Two bus connectors sit in a lid at the rear of a servo drive. Design the box between that lid and the drive's port. Origin: the port face, midway between its two M3 screws; x rearwards, y across, z up.

- Port: screws at y ±17; between them a window, 22 × 8 mm, for a ribbon cable. Seal: 1.5 mm sponge, squeezed to 1 mm.
- Lid: at x 35.2, 46.5 mm wide, from z −15 to 17 with a top crowned by 1.8 mm; four 2.2 mm tapping screws at y −18.7 and 18.2, z −10.2 and 12.4, entering 6 mm.
- A circuit board on the lid, 34 mm wide, z −6.5 to 13, its upper corners notched 4 mm wide and 5 mm high, reaches forward to x 29, and its plug and ribbon further.
- The drive's housing lies below z −10.5 as far as x 23.

A fitter may tug the cables with 30 N up or down, 56 mm behind the port. No earth lead is available. Dust, damp wiping. 5,000 a year.

With no earth lead the box should be an insulator: flame-retardant polyamide with 30% glass, injection moulded. It is drawn along x and open at the lid, its largest section, so the board and both port screws go in from behind. The roof is left plain to suit that draw: even a 3 mm dimple, sunk 0.3 mm, would catch in the mould.

Walls are 2 mm, the front wall 3 mm under the screw heads. The floor steps down behind the housing's edge to meet the lid's full height, and the roof rises towards the lid.

The tug gives 30 × 56 = 1,680 N mm on two screws in one line. The pads round them, which set the sponge's 1 mm gap, are therefore 10 mm tall. The box tips about their ends, 5 mm from the screws, which adds 168 N to each; round 5.6 mm pads would make it 300 N.

Four corner bosses take the lid's screws in cored holes of 1.85 mm.

The model, in CadQuery:

```python
"""Signal shell: the box between lid and port. Drawn in the drive's coordinates; the brief's origin lies at x 282, y 10, z 110."""

import math
import cadquery as cq

GAP = 1
STOP_D = {3: 5.6, 4: 6.6}
REAR = 305
TOP = 99.5
PORT_X = 282
PORT_Z, PORT_SCREWS, PORT_WINDOW = 110, (-7, 27), (-1, 21, 106, 114)
SIGNAL_Y, SIGNAL_Z, SIGNAL_CROWN, SIGNAL_FRONT_TOP = (-13.5, 33), (95, 127), 1.8, 121.5
SIGNAL_KNEE = 300
SIGNAL_END = 317.2
MODULE_WALL = 2
LID_SCREWS = [(y, z) for y in (-8.7, 28.2) for z in (99.8, 122.4)]
CLEAR = {2.5: 2.9, 3: 3.4, 4: 4.5}


def frame(u0, u1, v0, v1, radius, grow=0):
    return (
        cq.Sketch()
        .push([((u0 + u1) / 2, (v0 + v1) / 2)])
        .rect(u1 - u0 + 2 * grow, v1 - v0 + 2 * grow)
        .reset()
        .vertices()
        .fillet(radius)
    )


def across(x):
    """The workplane (y, z) at x."""
    return cq.Workplane("YZ", origin=(x, 0, 0))


def signal_section(inset=0):
    """Its top is crowned."""
    y0, y1, z0, z1 = SIGNAL_Y[0] + inset, SIGNAL_Y[1] - inset, SIGNAL_Z[0] + inset, SIGNAL_Z[1] - inset
    return (
        cq.Sketch()
        .segment((y0, z1), (y0, z0))
        .segment((y0, z0), (y1, z0))
        .segment((y1, z0), (y1, z1))
        .arc((y1, z1), ((y0 + y1) / 2, z1 + SIGNAL_CROWN), (y0, z1))
        .assemble()
        .vertices()
        .fillet(3.2 - inset)
    )


def signal_body(inset=0):
    """It rises from the port to the knee, and steps down behind the housing's rear edge."""
    front, (z0, z1) = PORT_X + GAP + 1.5 * inset, SIGNAL_Z
    step, rise = REAR + 0.6 + inset, (z1 - SIGNAL_FRONT_TOP) / (SIGNAL_KNEE - PORT_X)
    side = [(front, TOP + 1.3 + inset), (step, TOP + 0.9 + inset), (step, z0 - 2), (SIGNAL_END, z0 - 2),
            (SIGNAL_END, SIGNAL_FRONT_TOP + rise * (SIGNAL_END - PORT_X) - inset), (front, SIGNAL_FRONT_TOP + rise * (front - PORT_X) - inset)]
    profile = cq.Workplane("XZ").polyline(side).close().extrude(50, both=True)
    return across(SIGNAL_END).placeSketch(signal_section(inset)).extrude(front - SIGNAL_END, taper=0.7).intersect(profile)


def signal_room():
    """It leaves a cored boss in each corner; the upper ones run on into the sloping roof."""
    middle_y, middle_z, half = sum(SIGNAL_Y) / 2, sum(SIGNAL_Z) / 2, 2.4
    room = signal_body(MODULE_WALL)
    for y, z in LID_SCREWS:
        u, v = math.copysign(half, y - middle_y), math.copysign(half, z - middle_z)
        boss = frame(*sorted((y - u, y + 4 * u)), *sorted((z - v, z + 4 * v)), half, 0.35)
        room = room.cut(across(PORT_X).placeSketch(boss).extrude(SIGNAL_END - PORT_X, taper=0.6))
        core = across(SIGNAL_END).pushPoints([(y, z)]).circle(1.85 / 2).extrude(-(18 if v > 0 else 9), taper=0.5)
        room = room.union(core)
    return room


def port_stops():
    """Long ones, so that the module can't rock on its two screws."""
    return (
        across(PORT_X + GAP)
        .pushPoints([(y, PORT_Z) for y in PORT_SCREWS])
        .slot2D(2 * 2.2 + STOP_D[3], STOP_D[3], 90)
        .extrude(-GAP, taper=3)
    )


window = across(PORT_X + GAP).placeSketch(frame(*PORT_WINDOW, 3.2)).extrude(3, taper=2)
screws = (
    across(PORT_X)
    .pushPoints([(y, PORT_Z) for y in PORT_SCREWS])
    .circle((CLEAR[3] + 0.1) / 2)
    .extrude(GAP + 3, taper=1)
)

result = signal_body().union(port_stops()).cut(signal_room()).cut(window).cut(screws)
```
